A drone's 13.3 kg battery is lowered by hand into a metal tray, and a rail on each side wall guides it. Design the rail, one part for both sides. Heights are from the battery's foot.

- The battery has a groove in each end, 6 mm deep, 44 mm wide at its floor and 46 mm at its mouth, in painted aluminium.
- At the battery's foot the groove is 8 mm deep, and 13 mm over its middle 34 mm. The battery's ends slope in by the same 8 mm over their lowest 8 mm.
- From tray wall to groove floor there are 9.7 mm; from tray wall to the battery's end face, 3.7 mm.
- The tray's walls are 244 mm high, with 4.5 mm screw holes on the groove's centre line at 72 and 156 mm.
- At 48 mm a spring catch passes through one wall. Its nut, 16 mm across flats and 5 mm thick, lies on the inside and must not turn.
- Landing pushes the battery sideways with 260 N.
- Grit and wash water get in, and nobody will grease it.

2,000 a year.

The rail must slide dry on paint and keep its size when wet, which points to acetal. But for a bevel at the top its shape is the same all through, so it is laser cut from 9 mm sheet, and the bevel is milled afterwards.

At 9 mm thick it enters the groove by 5.3 mm and leaves 0.7 mm to the floor. It is 43.2 mm wide, which gives 0.5 mm a side at its sliding face: free enough with some grit, close enough to place the battery. The rail runs from 26 to 238 mm. The groove's sides flare, so the 260 N bear on one long edge of each sliding face: 130 N over 196 mm is 0.7 N/mm, which acetal at 65 MPa carries on a strip 0.01 mm wide.

Over its top 16 mm it narrows by 6 mm a side, so across its width the groove finds it without careful aim. Lengthwise a square top could catch. The rail's top lies 6 mm below the wall's, so the battery's foot meets it while the slope of its end is still passing the wall's edge: the battery can stray 3.7 mm, 2 mm more for the slope and 0.3 mm for the edge's bend, 6 mm in all. Beside its deep middle the groove's foot would clear a square top by only 2.7 mm, 3.3 mm too little. So the sliding face has a bevel at its top, 4 mm deep over the same 16 mm. There the foot clears the rail by 6.7 mm, and as the battery sinks, the bevel pushes it back to the middle.

A hexagon, 16.5 mm across flats, holds the catch's nut below the sliding face. Two 2.7 mm holes take self-tapping screws from outside the tray, so no head stands in the battery's way.

The part in build123d (millimetres):

```python
"""Battery slider. Z runs up from its lower end, which is 26 above the battery's foot; it lies against the tray's wall at y = 0, and its sliding face is at y = -9."""

import math
from collections import namedtuple
from build123d import *

PITCH = {3: 0.5, 4: 0.7, 5: 0.8, 6: 1, 8: 1.25, 10: 1}
Plunger = namedtuple("Plunger", "d thread pin travel flats hexagon knob height nut")  # an index plunger, with a 1 mm pitch; nut: ISO 8675, across flats and height
CATCH_Z = 48
SLIDER = (43.2, 9, 212)
SLIDER_SCREWS = (72, 156)
SLIDER_BEVEL = (16, 4)  # at the top of the sliding face: height, depth
CATCH = Plunger(10, 17, 5, 5, 13, 6, 21, 20, (16, 5))  # holds the battery down
Bore = namedtuple("Bore", "at along d depth tap pitch", defaults=(False, 0))  # a hole; a tapped one is blind unless tap is "through"


def tan(angle):
    return math.tan(math.radians(angle))


def core_depth(bore):
    return bore.depth + (1 if bore.tap == "through" else 3 * (bore.pitch or PITCH[bore.d]))


def drill(bores):
    """Cuts the holes from the part in hand; a blind thread has its core hole and the drill's point under it."""
    tools = []
    for b in bores:
        plane = Plane(Vector(b.at), z_dir=Vector(b.along))
        tools.append(Solid.make_cylinder(b.d / 2, b.depth, plane))
        if b.tap is True:
            r = (b.d - (b.pitch or PITCH[b.d])) / 2
            tools += [Solid.make_cylinder(r, core_depth(b) - b.depth, plane.offset(b.depth)), Solid.make_cone(r, 0, r * tan(31), plane.offset(core_depth(b)))]
    add(tools, mode=Mode.SUBTRACT)


def rounded(points):
    """A face from corners (x, y) or (x, y, radius)."""
    with BuildSketch() as outline:
        add(Face(Wire.make_polygon([p[:2] for p in points])))
        for x, y, *radius in points:
            if radius and radius[0]:
                fillet(outline.vertices().sort_by_distance((x, y, 0))[0], radius[0])
    face = outline.face()
    return face if face.normal_at().Z > 0 else -face


def mirrored(half):
    """Corners on the +x side, and back down the other."""
    return half + [(-p[0], *p[1:]) for p in half[::-1] if p[0]]


SLIDER_FROM = 26


def slider_bores():
    return [Bore((0, 0, z - SLIDER_FROM), (0, -1, 0), 2.7, SLIDER[1] + 1) for z in SLIDER_SCREWS]


def slider_outline():
    """It narrows to lead the battery in; the hexagon keeps the catch's inner nut from turning."""
    with BuildSketch() as outline:
        add(rounded(mirrored([(SLIDER[0] / 2, 0, 3), (SLIDER[0] / 2, SLIDER[2] - 16), (SLIDER[0] / 2 - 6, SLIDER[2], 5)])))
        with Locations((0, CATCH_Z - SLIDER_FROM)):
            RegularPolygon(CATCH.nut[0] / 2 + 0.25, 6, major_radius=False, rotation=90, mode=Mode.SUBTRACT)
    return outline.face()


(width, thick, length), (run, bevel) = SLIDER, SLIDER_BEVEL
with BuildPart() as slider:
    with BuildSketch(Plane.XZ):
        add(slider_outline())
    extrude(amount=thick)
    split(bisect_by=Plane((0, -thick, length - run), z_dir=(0, -run, bevel)), keep=Keep.BOTTOM)  # it leads the battery in lengthwise
    drill(slider_bores())

result = slider.part
```
